We need 1,500 a year of the piece that ties a plate reader's drawer to its drive belt. The belt is 6 mm wide and 1.4 mm thick, with teeth 0.65 mm high and 1.19 mm wide at 2 mm pitch. Its smooth back lies on a flat bracket on the drawer, and this piece holds it there from the toothed side.

Take the belt's middle on the bracket as datum. The bracket has M3 threads 6.5 mm above and below it. The deck is 13 mm below. The belt's other run passes 13.6 mm in front of the bracket. At the two ends of travel, the axles of pulley and idler come within 23 and 21 mm along the belt; both have 16 mm flanges.

At full torque the motor pulls with 0.36 Nm / 6.37 mm = 57 N. The pull reverses quickly when the drawer shakes the plate, and the belt must not creep.

A belt that is only squeezed can creep under a reversing pull, so this clamp holds it by its teeth. Nine cross grooves at 2 mm pitch share the load: 57 / 9 = 6.3 N a tooth. Each groove is 1.19 mm wide and straight over the belt's full 6 mm.

A channel 7.5 mm wide and 0.75 mm deep takes the belt's body, which is 1.4 - 0.65 = 0.75 mm thick. The lands on either side therefore come down on the bracket, and the screws tighten metal on metal without crushing the belt. The grooves go 0.65 mm deeper, and the 3 mm plate keeps 1.6 mm behind them.

At 20 mm long it holds all nine grooves and stays 3 mm short of the idler's flange. At 22 mm high it has room for two 3.4 mm screw holes outside the channel, and clears the deck by 2 mm.

It is milled from 6061-T6, with channel and grooves cut in one set-up so that they line up, then tumbled.

The model, in build123d:

```python
"""Belt clamp."""

from build123d import *

M3_CLEAR = 3.4
BELT_T = 1.4
BELT_W = 6
CLAMP_W = 20
CLAMP_SCREWS = (-6.5, 6.5)
CLAMP_T, BELT_PITCH, GROOVES, TOOTH_W, TOOTH_H = 3, 2, 9, 1.191, 0.65  # GT2
SUB = Mode.SUBTRACT


def rounds(places, d, mode=SUB):
    with Locations(*places):
        Circle(d / 2, mode=mode)


grooves = True

with BuildPart() as clamp:
    with BuildSketch():
        RectangleRounded(CLAMP_W, 22, 2)
        rounds([(0, z) for z in CLAMP_SCREWS], M3_CLEAR)
    extrude(amount=CLAMP_T)
    with BuildSketch():
        Rectangle(CLAMP_W, BELT_W + 1.5)
    extrude(amount=BELT_T - TOOTH_H, mode=SUB)
    if grooves:
        with BuildSketch(), GridLocations(BELT_PITCH, 0, GROOVES, 1):
            SlotCenterToCenter(BELT_W, TOOTH_W, rotation=90)
        extrude(amount=BELT_T, mode=SUB)

result = clamp.part
```
